This deck closes an outdoor robot's tub and carries its mast and camera stand; 300 a year. Coordinates start at the tub's middle, x forward. The tub is 670 x 300 mm, corners cut from (335, 115) to (275, 150); its 32 mm wide frame takes M5 at x ±50, ±150, ±250, y ±127, and at (±318, ±88). Between frame and deck lies a foam gasket, squeezed down to 2 mm spacers round these screws. Posts with M6 threads stand at x ±138, ±238, y ±85, each loaded with up to 500 N. A 184 x 200 mm battery leaves through the middle, under a hatch with M4 screws at x 0, ±101, y ±109, and at (±101, ±45). Threaded fittings pass at (191, 0) and (−228, 0) M32, (234, 0) M20, (−137, 0) M22, (±188, ±82) M50. A fuse box takes M4 at (141, ±58) and a 20 x 76 mm plug from below; brackets take M4 at (±299, ±45). Rain stays out.

The posts decide the thickness. The deck bears on the spacers, and the posts stand 42 mm inside their rows, so 500 N bends the sheet with 21 N m. On a 50 mm wide strip of 4.76 mm sheet that is 111 MPa, well below the yield of 5052-H32, 193 MPa.

The same thickness gives the M4 screws of fuse box and brackets almost seven turns of thread, so they need no nuts. The ten hatch screws go into blind nuts pressed in from below: their holes are closed, so no water follows the thread. All other screws pass right through the deck, and get sealant under their heads and thread locker, which fills the thread against water that creeps in under a bracket or the fuse box.

A flat laser-cut plate does everything else. The battery's opening is 188 x 204 mm, 2 mm clear all round, with 5 mm corners. The fuse plug gets 24 x 90 mm. Holes for threaded fittings are 0.3 mm over their thread. The outline follows the tub with 7 mm corner radii. Powder coating is masked at the threads.

The part in build123d (millimetres):

```python
"""Deck."""

from build123d import *

T5 = 4.76
CLEAR = {3: 3.4, 4: 4.5, 5: 5.5, 6: 6.6, 8: 9}


def pairs(xs, ys):
    return [(x, y) for x in xs for y in ys]


def corners(x, y):
    return pairs((-x, x), (-y, y))


TUB_X, TUB_Y, TUB_SIDE_X, TUB_END_Y = 335, 150, 275, 115
RAIL_SCREW_Y = 127
RAIL_SCREWS, DECK_END_SCREWS = pairs((-250, -150, -50, 50, 150, 250), (-RAIL_SCREW_Y, RAIL_SCREW_Y)), corners(318, 88)
DECK_SCREWS = RAIL_SCREWS + DECK_END_SCREWS
HATCH_OPENING = (188, 204)
BLIND_NUT_HOLE = 6.35
HATCH_SCREWS = pairs((-101, 0, 101), (-109, 109)) + corners(101, 45)
DECK_SOCKETS = {"Head": ((191, 0), 32), "Sensor": ((234, 0), 20), "Mast": ((-228, 0), 32)}  # place and thread
SOCKET_PLAY = 0.3
RELEASE_AT = (-137, 0)
OUTLET_THREAD, OUTLETS = 50, corners(188, 82)  # the tub's air leaves here
FUSE_HOLES = pairs((0,), (-58, 58))
FUSE_AT = (141, 0)
FUSE_OPENING = (24, 90)
PANEL_HOLE = 22.3
COVER_X = 353
COVER_Y = 181
END_BRACKET_SCREW_YS = (-45, 45)
BEARER_Y = 85
POSTS = pairs((138, 238), (-BEARER_Y, BEARER_Y))
DOWN = (Align.CENTER, Align.CENTER, Align.MAX)
CUT = Mode.SUBTRACT


def outline(*points, plane=Plane.XY):
    """A polygon; a third number at a corner is a chamfer, or a radius if it is negative."""
    with BuildSketch() as sketch:
        with BuildLine():
            Polyline(*[p[:2] for p in points], close=True)
        make_face()
        for x, y, size in (p for p in points if len(p) == 3):
            corner = sketch.vertices().sort_by_distance((x, y, 0))[0]
            chamfer(corner, size) if size > 0 else fillet(corner, -size)
    face = sketch.sketch.face()
    return plane * (face if face.normal_at().Z > 0 else -face)


def both_sides(*points):
    """Corners on the +y side, followed by their mirror images."""
    return [*points, *[(p[0], -p[1], *p[2:]) for p in reversed(points)]]


def holes(places, diameter, depth=None):
    """Plain holes down from each place; a tapped through hole is drawn at the thread's diameter."""
    with Locations(*places):
        Cylinder(diameter / 2, depth or 1000, align=DOWN if depth else Align.CENTER, mode=CUT)


FACET = Vector(TUB_X - TUB_SIDE_X, TUB_END_Y - TUB_Y).normalized()


def tub_plan(inset=0.0):
    side_x, end_y = TUB_SIDE_X - inset * (1 - FACET.X) / -FACET.Y, TUB_END_Y - inset * (1 + FACET.Y) / FACET.X
    x, y = TUB_X - inset, TUB_Y - inset
    return outline(*both_sides((x, end_y, -7), (side_x, y, -7), (-side_x, y, -7), (-x, end_y, -7)))


END_BRACKET_SCREWS = pairs([side * (RAIL_SCREW_Y + COVER_X - COVER_Y) for side in (1, -1)], END_BRACKET_SCREW_YS)
ALL_POSTS = [(side * x, side * y) for side in (1, -1) for x, y in POSTS]
FUSE_SCREWS = [(FUSE_AT[0] + x, FUSE_AT[1] + y) for x, y in FUSE_HOLES]

with BuildPart() as deck:
    extrude(tub_plan(), amount=T5)
    with BuildSketch():
        RectangleRounded(*HATCH_OPENING, 5)
        with Locations(FUSE_AT):
            RectangleRounded(*FUSE_OPENING, 6)
    extrude(amount=T5, mode=CUT)
    holes(DECK_SCREWS, CLEAR[5])
    holes(ALL_POSTS, CLEAR[6])
    for place, thread in DECK_SOCKETS.values():
        holes([place], thread + SOCKET_PLAY)
    holes([RELEASE_AT], PANEL_HOLE)
    holes(OUTLETS, OUTLET_THREAD + SOCKET_PLAY)
    holes(HATCH_SCREWS, BLIND_NUT_HOLE)
    holes(END_BRACKET_SCREWS + FUSE_SCREWS, 4)

result = deck.part
```
